Housing of a magnetic tool coupling on a rover's arm. z runs from its arm-side end.

- Arm side: a disc with four M4 screws on a 34 mm square. A 38 mm round circuit board stands on it, 10 mm inside the body.
- Gear motor, 25 mm across and 52 mm long, with its face at z = 78. It has a 7 mm boss and two M3 threads on a 17 mm circle at 45°.
- Magnet 18 mm across, starting at z = 88, between two pole shoes of 20 × 10 mm that start at z = 84, centred 14.5 mm either side of the axis.
- Tool side at z = 96: the next piece, with four M4 screws on the same square.
- An M12 cable connector in one side; two M3 threads for cable clips in the opposite one; a way for thin wires to the tool side.
- 120 N sideways, 130 mm from the arm-side end. Dust. 3 a year.

I start from 50 mm square bar, because its corners hold the M4 threads and its flats take the connector and the clips. A round body with the same screws would need a larger diameter.

A 40 mm room is sunk from the arm side to z = 78. It clears the board by 1 mm all round and leaves 2 mm of metal beside the corner threads. A 6 mm web carries the motor. From the tool side, a 24 × 39.2 mm pocket, 12 mm deep, takes magnet and shoes. Its corners have a 3.5 mm radius, so an ordinary end mill cuts it. A 6 mm hole lets the wires past the web.

The side push makes 15.6 N m, about 230 N on each screw of a pair. 6061 is ample, and being non-magnetic it doesn't short the magnet.

The model, in build123d:

```python
"""Coupling body."""

from functools import cache
from math import acos, cos, radians, sin, tan
from build123d import *

CLEAR = {3: 3.4, 4: 4.5, 5: 5.5, 6: 6.6, 8: 9, 10: 11, 12: 13}
PITCH = {3: 0.5, 4: 0.7, 5: 0.8, 6: 1, 8: 1.25, 10: 1.5, 12: 1.75}
COUPLING = (50, 96)
COUPLING_SCREWS = 34
MAGNET = (18, 24)
MAGNET_ROOM = 24
MOTOR_ROOM = 40
SHOE = (20, 10)
SHOE_R = 3
UP = Vector(0, 0, 1)
FLIP = Rot(180, 0, 0)


def polar(r, angle, z=0):
    return Vector(r * cos(radians(angle)), r * sin(radians(angle)), z)


def circle_of(pcd, count, start=0, z=0):
    return [Pos(polar(pcd / 2, start + 360 * k / count, z)) for k in range(count)]


def aim(at, way, x=None):
    """A place at a point, with its z along way."""
    return Plane(Vector(at), x_dir=x, z_dir=Vector(way)).location


def outline(points, bevel=False):
    """A face through corners (x, y); a third number rounds that corner, or chamfers it if bevel is set."""
    edges, ends = [], []
    for before, here, after in zip([points[-1], *points], points, [*points[1:], points[0]]):
        p, size = Vector(here[:2]), here[2] if len(here) > 2 else 0
        u, v = (Vector(before[:2]) - p).normalized(), (Vector(after[:2]) - p).normalized()
        half = acos(max(-1, min(1, u.dot(v)))) / 2
        back = size if bevel or not size else size / tan(half)
        a, b = p + u * back, p + v * back
        if size:
            edges.append(Edge.make_line(a, b) if bevel else Edge.make_three_point_arc(a, p + (u + v).normalized() * (size / sin(half) - size), b))
        ends.append((a, b))
    edges += [Edge.make_line(b, a) for (_, b), (a, _) in zip(ends, [*ends[1:], ends[0]]) if (a - b).length > 1e-6]
    face = Face(Wire.combine(edges)[0])
    return face if face.normal_at().Z > 0 else -face


def section(*points):
    """The half section of a round piece: corners (diameter, z) or (diameter, z, chamfer)."""
    return Plane.XZ * outline([(d / 2, *rest) for d, *rest in points], bevel=True)


@cache
def cutter(*points):
    return Solid.revolve(section((0, 0), *points), 360, Axis.Z)


def drill(d, depth):
    """A flat-ended or through hole, down from each of the current places."""
    add(cutter((d, 0), (d, -depth), (0, -depth)), mode=Mode.SUBTRACT)


def tap(m, depth):
    """A blind thread, with its pilot hole three pitches deeper."""
    core, end = round(m - PITCH[m] + 0.001, 1), depth + 3 * PITCH[m]
    add(cutter((m, 0), (m, -depth), (core, -depth), (core, -end), (0, -end - 0.3 * core)), mode=Mode.SUBTRACT)


def rod(d, z0, z1, mode=Mode.ADD):
    """A cylinder along z."""
    add(Solid.make_cylinder(d / 2, abs(z1 - z0), Plane.XY.offset(min(z0, z1))), mode=mode)


def slab(w, d, z0, z1, r=0, mode=Mode.ADD):
    """A block about z, with its upright edges rounded."""
    face = outline([(x * w / 2, y * d / 2, r) for x, y in ((-1, -1), (1, -1), (1, 1), (-1, 1))])
    add(Solid.extrude(Pos(0, 0, z0) * face, UP * (z1 - z0)), mode=mode)


def rectangle(x0, y0, x1, y1, r):
    return outline([(x0, y0, r), (x1, y0, r), (x1, y1, r), (x0, y1, r)])


COUPLING_HOLES = [(x * COUPLING_SCREWS / 2, y * COUPLING_SCREWS / 2) for x in (-1, 1) for y in (-1, 1)]
TOOL_WEB = (78, 84)
TOOL_MOTOR_SCREWS = circle_of(17, 2, 45)
MOTOR_BOSS = 7.5
COUPLING_R = 3
JACK_LEAD = (-13.5, 0)
PLUG_AT = aim((-COUPLING[0] / 2, 0, TOOL_WEB[0] - 9), (-1, 0, 0), UP)
CLIP_THREADS = [aim((COUPLING[0] / 2, y, 75), (1, 0, 0)) for y in (-17, 17)]
SHOES = [(0, s * (MAGNET[0] + 1 + SHOE[1]) / 2) for s in (-1, 1)]


def magnet_room(inset=0):
    """Holds the magnet between its two shoes."""
    w, d = MAGNET_ROOM / 2 - inset, SHOES[1][1] + SHOE[1] / 2 + 0.1 - inset
    return rectangle(-w, -d, w, d, max(SHOE_R + 0.5 - inset, 0))


@cache
def make_coupling_body():
    w, length = COUPLING
    with BuildPart() as p:
        slab(w, w, 0, length, COUPLING_R)
        rod(MOTOR_ROOM, 0, TOOL_WEB[0], Mode.SUBTRACT)
        rod(MOTOR_BOSS, *TOOL_WEB, Mode.SUBTRACT)
        extrude(Pos(0, 0, TOOL_WEB[1]) * magnet_room(), length, dir=UP, mode=Mode.SUBTRACT)
        with Locations((*JACK_LEAD, length)):
            drill(6, length - TOOL_WEB[0])
        with Locations([at * Pos(0, 0, TOOL_WEB[1]) for at in TOOL_MOTOR_SCREWS]):
            drill(CLEAR[3], 6)
        with Locations([Pos(at) * end for at in COUPLING_HOLES for end in (FLIP, Pos(0, 0, length))]):
            tap(4, 10)
        with Locations(PLUG_AT):
            drill(12, w / 2)
        with Locations(CLIP_THREADS):
            tap(3, 6)
    return p.part


result = make_coupling_body()
```
